Design the drive wheel body of a robotic lawn mower; a rubber tyre is moulded onto it afterwards. Axial positions are in mm from the middle of the tread, outboard positive.

- Tyre: 36 wide, on a rim 164 across.
- Motor shaft: 12 across with two flats 10 apart, from a shoulder at -22 to +1. There an M8 thread begins, for a washer and nut.
- The motor's seal housing, 27 across, ends at -23.5.
- A cover snaps on from outside with four hooks, 90° apart. Each is 8 wide and 2 thick, its outer face at radius 56. Barbs 0.9 high catch at -16. The cover's hollows reach in to +7.
- A trim ring rests on the rim's end at +14, and centres in it at radius 78.3.
- Load: 30 N standing, 90 N in knocks, 4.5 N m peak torque.
- Wet grass, soil and fertiliser.
- 40,000 a year.

The torque has to pass through two small flats, and that settles the material. At 4.5 N m, with about 20 mm of flat in contact, the pressure at the edges of the flats is about 31 MPa. Glass-filled PA6 takes that. It also stands the heat when the tyre is moulded over it.

A 4 mm web lies well inboard, its inner face at -16, where the cover's barbs catch. Four windows of 3.7 x 8.8 mm let the hooks through with room to bend. The hub runs from shoulder to washer. The washer also seats on the end of the shaft's flats, so the nut holds the hub without crushing it.

Twenty radial ribs, 2.2 mm thick at their tips, and four rings stiffen web and rim. The ribs leave out the four lines of the hooks. The rings end at +4, below the cover's hollows. All of them open outboard, so one core forms them and the wheel needs no slides. The gate sits on the rim, where the tyre hides it.

CAD program (CadQuery, mm):

```python
"""Wheel."""

import math
import cadquery as cq

THICK = 4
WALL = 3
LEAD_IN = 0.6
TREAD = 18
RIM_R = 82
WEB_Z = -16
COVER_HOOK_R = 56
WHEEL_RINGS = (26, 36, 46, 66)  # ribs under the cover
AXLE_D, AXLE_FLATS, AXLE_SHOULDER, HUB_END = 12, 10, -22, 1


def lean(height, draft):
    return abs(height) * math.tan(math.radians(draft))


def rib(start, end, thick, tip, root, draft=0.5):
    """A wall along x from start to end, thick at its tip."""
    grown = 2 * lean(root - tip, draft)
    return (
        cq.Workplane("XY", origin=((start + end) / 2, 0, root))
        .rect(end - start + grown, thick + grown)
        .extrude(tip - root, taper=draft)
    )


def turned(profile):
    """A solid of revolution about z from (radius, z)."""
    return cq.Workplane("XZ").polyline(profile).close().revolve(360, (0, 0, 0), (0, 1, 0))


face, web = TREAD - 4, WEB_Z + THICK
section = [(0, AXLE_SHOULDER), (9, AXLE_SHOULDER), (9.2, WEB_Z - 1.5), (11, WEB_Z), (RIM_R - 6, WEB_Z), (RIM_R - 4, -TREAD), (RIM_R - 0.3, -TREAD), (RIM_R, 0), (RIM_R - 0.25, face)]
section += [(RIM_R - WALL - 0.3, face), (RIM_R - THICK, web), (9.3, web), (9, HUB_END), (0, HUB_END)]
wheel = turned(section)

# ribs under the cover
long_rib = rib(8, RIM_R - 2, 2.2, HUB_END - 1, web - 1)
for angle in range(15, 360, 30):
    wheel = wheel.union(long_rib.rotate((0, 0, 0), (0, 0, 1), angle))
short_rib = rib(WHEEL_RINGS[0], RIM_R - 2, 2.2, HUB_END - 1, web - 1)
for angle in range(0, 360, 30):
    if angle % 90:
        wheel = wheel.union(short_rib.rotate((0, 0, 0), (0, 0, 1), angle))
for r in WHEEL_RINGS:
    wheel = wheel.union(turned([(r - 1.2, web - 1), (r + 1.2, web - 1), (r + 1, 4), (r - 1, 4)]))

# the flatted axle bore and its lead-in
bore_r = (AXLE_D + 0.1) / 2
lead_in = turned([
    (0, AXLE_SHOULDER - 0.1),
    (bore_r + LEAD_IN + 0.1, AXLE_SHOULDER - 0.1),
    (bore_r - 0.1, AXLE_SHOULDER + LEAD_IN + 0.1),
    (0, AXLE_SHOULDER + LEAD_IN + 0.1),
])
bore = (
    cq.Workplane("XY", origin=(0, 0, AXLE_SHOULDER - 1))
    .circle(bore_r)
    .extrude(HUB_END - AXLE_SHOULDER + 2)
    .union(lead_in)
    .intersect(cq.Workplane("XY").box(AXLE_FLATS + 0.1, 2 * AXLE_D, 60))
)
wheel = wheel.cut(bore)

# openings for the cover hooks
hooks = (
    cq.Workplane("XY", origin=(0, 0, WEB_Z))
    .polarArray(COVER_HOOK_R - 1.7, 0, 360, 4)
    .rect(3.7, 8.8)
    .extrude(THICK)
)
result = wheel.cut(hooks)
```
